I'd like you to take the clockwise propeller blade of our spraying quadcopter. Two of the four rotors turn clockwise seen from above, with two blades each: 1,200 a year.

The blade pivots on a 12 mm steel bush, 32 mm from the shaft. Hub and cover plate are 10 mm apart there, less a 0.5 mm washer on each face, and a bolt clamps the stack. A stop block's face is 15.7 mm from the shaft; the blade must turn past it by 90 degrees either way. The next rotor's shaft is 960 mm away, and tips should keep 80 mm apart.

In hover a rotor gives 77 N at 2,530 rpm and may take 3.1 N m. At most it gives 165 N at 3,700 rpm. It gets wet, works at up to 40 °C and meets fertiliser. Any tooling must simply open and shut.

At this number a mould pays, and glass-filled nylon takes knocks and wet. The blade reaches 393 mm from its pivot, so the rotor is 850 mm across and tips pass 110 mm apart.

The chord is widest, 65 mm, about 100 mm out, and narrows to the tip. The pitch falls from 24 to 8 degrees, because the tip moves faster. Thickness goes from 5.6 to about 2.5 mm, and the trailing edge is left thick enough to fill.

The root is a 32 mm disc, 9 mm thick, with a 12.2 mm eye. A solid root would sink and hold voids, so it is cored from both faces down to a 4.5 mm web, a rim and a 21 mm boss. All of this opens along one pull.

About 80 g centred 175 mm from the shaft pulls 2.1 kN at full speed. Over some 160 mm² beside the eye that is 13 MPa on average; I estimate a peak of 53, against about 90 wet and warm. Bending at the neck needs a spin test.

CAD program (CadQuery, mm):

```python
"""Blade CW."""

from math import acos, cos, pi, radians, sin, tan
import cadquery as cq

DRAFT = 1
SHANK_W = 32
SHANK_T = 9
SHANK_TO = 15
BLADE_BUSH_D = 12
GATE_FLAT = 0.8
BLEND_TO, BLEND_W, BLEND_T = 30, 14, 2.6  # the shank runs out into the aerofoil
SHANK_WEB, SHANK_RIM, SHANK_BOSS_D, POCKET_TO, POCKET_DRAFT = 4.5, 3.5, 21, 24, 5  # the shank is cored out from both faces
BLADE = [(9, 30, 15, 0, 0, 5.6), (23, 35, 16, 0.3, 1, 5.6), (34, 45, 17, 4, 15, 5.6), (48, 55, 18.5, 8, 23, 5.4),
         (68, 62, 21, 10.5, 24, 5), (96, 65, 22, 11, 21, 4.5), (136, 62, 22, 10, 18, 4.3), (186, 57, 21, 9, 15, 4.1),
         (236, 49, 19, 7, 13, 3.7), (286, 41, 17, 5, 11, 3.2), (331, 33, 15, 3, 10, 2.8), (363, 27, 14, 2, 9, 2.6),
         (379, 24, 13, 2, 9, 2.4), (387, 21, 12, 4, 8, 2.4), (393, 17, 10, 8, 8, 2.6)]
CAMBER = 0.035
Z = cq.Vector(0, 0, 1)


def camber_point(row, u, rise=0):
    """The point at u of the chord behind the leading edge, rise above the mean line."""
    x, chord, lead_y, lead_z, pitch, _ = row
    width, arch = chord * cos(radians(pitch)), CAMBER * chord * min(pitch / 15, 1)
    return cq.Vector(x, lead_y - u * width, lead_z - u * width * tan(radians(pitch)) + 4 * arch * u * (1 - u) + rise)


def aerofoil(row, side):
    """The upper (1) or lower (-1) line of a section: thickest at a third of the chord, with a trailing edge that a mould can fill."""
    half, angles = side * row[5] / 2.11, [pi * k / 8 for k in range(9)]
    points = [camber_point(row, (1 - cos(a)) / 2, half * sin(a) * (1 + 0.35 * cos(a))) for a in angles]
    return cq.Edge.makeSpline(points, tangents=[Z * (1.35 * half), Z * (-0.65 * half)], parameters=angles, scale=False)


def blade_rows():
    """The blade's sections at even steps along a smooth curve, and closer at the tip."""
    rows = []
    for a, b, c, d in zip([BLADE[0], *BLADE], BLADE, BLADE[1:], [*BLADE[2:], BLADE[-1]]):
        steps = max(round((c[0] - b[0]) / 14), 1)
        for k in range(steps):
            t, span = k / steps, c[0] - b[0]
            rows.append([(1 + 2 * t) * (1 - t) ** 2 * q + t * t * (3 - 2 * t) * r + span * t * (1 - t) * ((1 - t) * (r - p) / (c[0] - a[0]) - t * (s - q) / (d[0] - b[0]))
                         for p, q, r, s in zip(a, b, c, d)])
    return [*rows, BLADE[-1]]


def blade_shank():
    """At 3,700 rpm the blade pulls 2.1 kN: 53 MPa at the eye's flank, and 25 in hover. Wet and at 40 C the nylon bears 90."""
    r = SHANK_W / 2
    flat = acos(GATE_FLAT / r - 1)  # sinks the gate's scar
    middle = (flat + pi / 2) / 2
    side = [(-SHANK_W, SHANK_T / 2), (SHANK_TO, SHANK_T / 2), (BLEND_TO, BLEND_T / 2)]
    profile = (
        cq.Workplane("XZ")
        .polyline([*side, *[(x, -z) for x, z in reversed(side)]])
        .close()
        .extrude(SHANK_W, both=True)
    )
    return (
        cq.Workplane("XY")
        .moveTo(r * cos(flat), -r * sin(flat))
        .threePointArc((r * cos(middle), -r * sin(middle)), (0, -r))
        .lineTo(SHANK_TO, -r)
        .lineTo(BLEND_TO, -BLEND_W / 2)
        .lineTo(BLEND_TO, BLEND_W / 2)
        .lineTo(SHANK_TO, r)
        .lineTo(0, r)
        .threePointArc((r * cos(middle), r * sin(middle)), (r * cos(flat), r * sin(flat)))
        .close()
        .extrude(SHANK_T / 2, both=True, taper=DRAFT)
        .intersect(profile)
        .faces(">Z")
        .workplane(origin=(0, 0, 0))
        .hole(BLADE_BUSH_D + 0.2)
    )


def blade_pocket():
    """What is cored out of the shank's upper face: it leaves a rim, and a boss round the eye."""
    inner = SHANK_W / 2 - SHANK_RIM
    plan = (
        cq.Sketch()
        .arc((0, inner), (-inner, 0), (0, -inner))
        .segment((SHANK_TO - 2, -inner))
        .segment((POCKET_TO, -BLEND_W / 2))
        .segment((POCKET_TO, BLEND_W / 2))
        .segment((SHANK_TO - 2, inner))
        .close()
        .assemble()
        .vertices("not <X")
        .fillet(3)
    )
    web = cq.Workplane("XY").workplane(offset=SHANK_WEB / 2)
    boss = web.circle(SHANK_BOSS_D / 2).extrude(SHANK_T / 2, taper=POCKET_DRAFT)
    return web.placeSketch(plan).extrude(SHANK_T / 2, taper=-POCKET_DRAFT).cut(boss)


def make_blade_ccw():
    """x runs out from the pivot; the leading edge is toward +y."""
    sections = [cq.Wire.assembleEdges([aerofoil(row, 1), aerofoil(row, -1)]) for row in blade_rows()]
    pocket = blade_pocket()
    return (
        cq.Workplane(obj=cq.Solid.makeLoft(sections))
        .union(blade_shank())
        .cut(pocket)
        .cut(pocket.mirror("XY"))
    )


result = make_blade_ccw().mirror("XZ")
```
